Visitors at the console watch an outside camera on a small monitor. Design what holds it up.

The monitor is 300 mm wide, 240 mm high and 45 mm deep, and weighs 1.8 kg. In the middle of its back are four M4 threads on a 75 mm square (VESA 75), 9 mm deep. Its lower edge should be 25 to 40 mm above the desk, which is the datum.

The desk is flat and level, sheet metal with a steel backing plate below. Its holes will follow your pattern. The footprint may run from 20 mm behind the monitor's back to 130 mm ahead of it: joysticks and buttons need the rest.

Children will grab the screen. Allow 150 N, forward or back, at its top edge. The gallery is dry. We build one.

The pull decides this part. With the lower edge 30 mm up, the screen's top is 270 mm above the desk, and 150 N there gives 40 N m at the foot. A strip 100 mm wide and 6 mm thick has 100 × 6² / 6 = 600 mm³, so it sees 68 N/mm² at the bend and about 80 beside the first screw holes. In 3 mm sheet it would be 270 N/mm², past the yield of mild steel.

So it is one strip of 6 mm S235, laser cut with all its holes and bent once into an L. The upright is 205 mm high, with four 4.5 mm holes centred 150 mm up. The foot runs 100 mm forward from the monitor's back, so 55 mm of it show in front of the screen. Four M6 screws hold it, in two rows 60 mm apart, and go in before the monitor does. Black paint finishes it.

The foot's front two corners lie open on the desk where children reach for the screen, and left square in 6 mm steel they could cut a hand. So all four corners of the strip are rounded to 10 mm by the laser, and its edges, which the model shows sharp, are broken by 0.5 mm before painting.

The part in CadQuery (millimetres):

```python
"""Monitor stand. Y is up from the desk, X runs forward from the monitor's back, and Z runs across from its middle."""

import cadquery as cq

CLEAR = {3: 3.4, 4: 4.5, 5: 5.5, 6: 6.6, 8: 9, 10: 11, 12: 13.5}
STAND_T = 6
STAND_CORNER = 10  # children reach past the foot; all edges are also broken by 0.5 before painting
STAND_SCREWS = [(x, y) for x in (25, 85) for y in (-35, 35)]
MONITOR = (300, 240, 45)
VESA = 75

MONITOR_Z = MONITOR[1] / 2 + 30
STAND_TOP = MONITOR_Z + 55
BEND = 11 - STAND_T / 2  # inner radius

result = (
    cq.Workplane("XY")
    .moveTo(100, 0)
    .lineTo(BEND, 0)
    .tangentArcPoint((-STAND_T, STAND_T + BEND), relative=False)
    .lineTo(-STAND_T, STAND_TOP)
    .lineTo(0, STAND_TOP)
    .lineTo(0, STAND_T + BEND)
    .tangentArcPoint((BEND, STAND_T), relative=False)
    .lineTo(100, STAND_T)
    .close()
    .extrude(50, both=True)
    # The foot's front corners and the upright's top ones
    .edges("(|Y and >X) or (|X and >Y)")
    .fillet(STAND_CORNER)
    .copyWorkplane(cq.Workplane("XZ"))
    .pushPoints(STAND_SCREWS)
    .hole(CLEAR[6], STAND_T)
    .copyWorkplane(cq.Workplane("YZ", origin=(0, MONITOR_Z, 0)))
    .rarray(VESA, VESA, 2, 2)
    .hole(CLEAR[4], STAND_T)
)
```
